- Upright that holds the shoulder joint of a robot arm between two side walls; 40 a year.
- Heights from the bench, x from the turret's vertical axis, depth back from this part's front face.
- Shoulder joint: centre at height 318. A 95 mm body passes through; a 115 mm flange bears on the front face with twelve M4 screws on a 102 mm circle, the first 15° from horizontal.
- Walls: inner faces at x = ±87, up to height 245. M5 screws at heights 162, 198 and 234, 4 mm pins at 173 and 223, all 6 mm deep.
- Floor plate: top at 149.
- The base joint stands in the way: 95 mm diameter up to 193, 68 mm up to 204, then 60 mm boards and their cables up to about 240.
- Cover: M3 screws at x = ±66, height 329; its inside is 157 mm across round the shoulder.
- Load: 157 N m about the shoulder axis, up to as much about the vertical when the base accelerates, about 30 N m of sideways tilting, 170 N weight.

The part must bridge the base joint and still carry 157 N m into the walls. Across 174 mm that is a couple of about 900 N, shared by three M5 screws and two pins a side.

I mill it from 12 mm 6061 plate, which puts the edge screws in mid-thickness with 3.5 mm of metal on each side. The top is a ring of 58 mm radius round the 95 mm bore. Two small ears take the cover's screws, inside the cover's 78 mm radius.

Below, an arch leaves the base joint free. It is about 102 mm wide where the 95 mm body ends and narrows to about 80 mm at height 235, where its corners round into a flat top at 250, over the boards and their cables. The plate stands on two legs, 0.5 mm clear of the floor plate, so that the walls alone locate it.

Two windows lighten the shoulders. Beside the walls they keep 15 mm from the edges, because the M5 tap drills go 12.4 mm deep.

The part in FreeCAD (millimetres):

```python
"""Shoulder bulkhead. z is the height from the bench; y = 0 is the turret's axis, and the front face lies at y = 17 and looks toward +y."""

import math
import FreeCAD as App
import Part
from FreeCAD import Vector

SHOULDER_HEIGHT = 318
DOWEL_FIT = 0.02
PITCH = {2: 0.4, 2.5: 0.45, 3: 0.5, 4: 0.7, 5: 0.8, 6: 1}
X = Vector(1, 0, 0)
Y = Vector(0, 1, 0)
LARGE = dict(pcd=102, count=12, m=4, sleeve=95)
HOUSING_FLANGE = 5
DOWEL_DEPTH = 6
SEAT = dict(base=134, shoulder=22)
DECK = 10
DECK_X = 87
WALL_Z = (137, 245)
BULKHEAD = 12
DECK_Z = SEAT["base"] + HOUSING_FLANGE
BULKHEAD_Y = SEAT["shoulder"] - HOUSING_FLANGE
BULKHEAD_BOLTS = (162, 198, 234)
BULKHEAD_DOWELS = (173, 223)
HOOD_SCREW = (66, 329, (35.5, -20.5))  # x, z, y of the two seats


def polar(r, degrees):
    return r * math.cos(math.radians(degrees)), r * math.sin(math.radians(degrees))


def ring_of(r, count, start=0, u=0, v=0):
    return [(u + a, v + b) for a, b in (polar(r, start + 360 * k / count) for k in range(count))]


def mirrored(half):
    """The whole of an outline that is symmetric in its first coordinate."""
    return [*half, *[(-p[0], *p[1:]) for p in reversed(half)]]


def outline(points, radius=0):
    """A face through (x, z) or (x, z, corner radius) on the front plane."""
    corners = [Vector(p[0], BULKHEAD_Y, p[1]) for p in points]
    bends = []
    for k, p in enumerate(points):
        corner = corners[k]
        r = p[2] if len(p) > 2 else radius
        if not r:
            bends.append([corner])
            continue
        a = (corners[k - 1] - corner).normalize()
        b = (corners[(k + 1) % len(corners)] - corner).normalize()
        half = a.getAngle(b) / 2
        reach = r / math.tan(half)
        middle = corner + (a + b).normalize() * (r / math.sin(half) - r)
        bends.append([corner + a * reach, middle, corner + b * reach])
    edges = []
    for k, bend in enumerate(bends):
        if len(bend) == 3:
            edges.append(Part.Arc(*bend).toShape())
        edges.append(Part.LineSegment(bend[-1], bends[(k + 1) % len(bends)][0]).toShape())
    return Part.Face(Part.Wire(edges))


def belt(*circles):
    """The face inside a belt laid anticlockwise round circles (x, z, r); r = 0 is a corner."""
    spans = []
    for (u0, v0, r0), (u1, v1, r1) in zip(circles, circles[1:] + circles[:1]):
        spans.append(math.degrees(math.atan2(v1 - v0, u1 - u0) - math.acos((r0 - r1) / math.hypot(u1 - u0, v1 - v0))))

    def on(c, angle):
        u, v = polar(c[2], angle)
        return Vector(c[0] + u, BULKHEAD_Y, c[1] + v)

    edges = []
    for k, c in enumerate(circles):
        a, b = spans[k - 1], spans[k]
        if c[2]:
            edges.append(Part.Arc(on(c, a), on(c, a + (b - a) % 360 / 2), on(c, b)).toShape())
        edges.append(Part.LineSegment(on(c, b), on(circles[(k + 1) % len(circles)], b)).toShape())
    return Part.Face(Part.Wire(edges))


def tapped(m, at, along, depth, through=False):
    cutters = [Part.makeCylinder(m / 2, depth, at, along)]
    if not through:  # the tap drill goes three pitches further
        cutters.append(Part.makeCylinder((m - PITCH[m]) / 2, depth + 3 * PITCH[m], at, along))
    return cutters


def reamed(d, at, along, depth):
    return [Part.makeCylinder(d / 2, depth, at, along),
            Part.makeCylinder(d / 2 - 0.05, depth + 0.8, at, along)]


low, (ear_x, ear_z, _) = DECK_Z + DECK + 0.5, HOOD_SCREW
through = Y * -BULKHEAD
bulkhead = belt((DECK_X, WALL_Z[1], 0), (ear_x, ear_z, 5), (0, SHOULDER_HEIGHT, 58), (-ear_x, ear_z, 5),
                (-DECK_X, WALL_Z[1], 0), (-DECK_X, low, 0), (DECK_X, low, 0)).extrude(through)
openings = [outline(mirrored([(66, low - 1), (52, 190, 20), (36, 250, 20)])).extrude(through)]  # arch over the base joint
openings.append(Part.makeCylinder(LARGE["sleeve"] / 2, BULKHEAD, Vector(0, BULKHEAD_Y, SHOULDER_HEIGHT), Y * -1))
for side in (1, -1):
    openings.append(outline([(side * 72, 205), (side * 72, 262), (side * 62, 292), (side * 42, 264)], 4.5).extrude(through))
bulkhead = bulkhead.cut(openings)

holes = []
for u, v in ring_of(LARGE["pcd"] / 2, LARGE["count"], 15, 0, SHOULDER_HEIGHT):
    holes += tapped(LARGE["m"], Vector(u, BULKHEAD_Y, v), Y * -1, BULKHEAD, True)
for side in (1, -1):
    holes += tapped(3, Vector(side * ear_x, BULKHEAD_Y, ear_z), Y * -1, BULKHEAD, True)
    for z in BULKHEAD_BOLTS:
        holes += tapped(5, Vector(side * DECK_X, BULKHEAD_Y - BULKHEAD / 2, z), X * -side, 10)
    for z in BULKHEAD_DOWELS:
        holes += reamed(4 - DOWEL_FIT, Vector(side * DECK_X, BULKHEAD_Y - BULKHEAD / 2, z), X * -side, DOWEL_DEPTH)

result = bulkhead.cut(holes)
Part.show(result)
```
